The robot's upper door slides 265 mm up and down at 80 mm/s, and its two side edges must not be pulled out of the cabinet. Design the piece that guides one edge; it must serve either side.

The door is moulded ABS and 308 tall. Measured from the robot's centre, its edge is at y 178, and its inside there follows a 74 mm radius about x 176, y 177. Beside it stands an aluminium post with a groove from y 171 to 175 and x 242 to 250. The groove opens to the rear only between x 247 and the side panel's inner face at x 250.

Allow for 100 N pulling the edge outward, possibly on 50 mm of its height. The post may sit up to half a millimetre out of place. We need 4,000 a year.

The section is the same all the way up, so I extrude it and saw it to 288 mm, which ends 10 short of the door at top and bottom. ABS matches the door it is bonded to.

A curved strip 2 mm thick lies against the door's inside. From it a 1.4 mm stem passes through the groove's opening, with 1 mm to the post and 0.6 to the panel, and ends in a 2 mm foot. The foot has 1 mm of play front and back, which covers the post's misplacement, and reaches 4 mm behind the post's lip.

With 100 N on 50 mm of height, the stem bends under 100 × 3.7 = 370 N mm. Its section there is 16 mm³, so the stress is 23 MPa, which ABS stands. The section has no hand: turned end for end, the same piece fits the other edge.

The part in CadQuery (millimetres):

```python
"""Door runner."""

import cadquery as cq

WALL = 3
CORNER_X, CORNER_Y = 176, 177
BODY_R = 77
LOWER_DOOR, UPPER_DOOR = (64, 269.5, 588), (BODY_R, 580, 888)  # corner radius, from z, to z
DOOR_EDGE = CORNER_Y + 1
PANEL_X = CORNER_X + BODY_R - WALL
LOWER_EDGE_X = CORNER_X + LOWER_DOOR[0]


def runner_section():
    """A strip that lies on the inside of the upper door's edge, and hooks into the door post."""
    x, y, r = PANEL_X - 0.6, DOOR_EDGE - 4, BODY_R - WALL
    hook = [
        (x, DOOR_EDGE + 1),
        (PANEL_X - 2, DOOR_EDGE + 1),
        (PANEL_X - 2, y),
        (LOWER_EDGE_X + 3, y),
        (LOWER_EDGE_X + 3, y - 2),
        (x, y - 2),
        (x, DOOR_EDGE + 1),
    ]
    return (
        cq.Sketch()
        .push([(CORNER_X, CORNER_Y)])
        .circle(r)
        .circle(r - 2, mode="s")
        .reset()
        .push([(PANEL_X, DOOR_EDGE + 7)])
        .rect(20, 14, mode="i")
        .reset()
        .polygon(hook)
        .clean()
    )


result = (
    cq.Workplane("XY")
    .placeSketch(runner_section())
    .extrude((UPPER_DOOR[2] - UPPER_DOOR[1]) / 2 - 10, both=True)
)
```
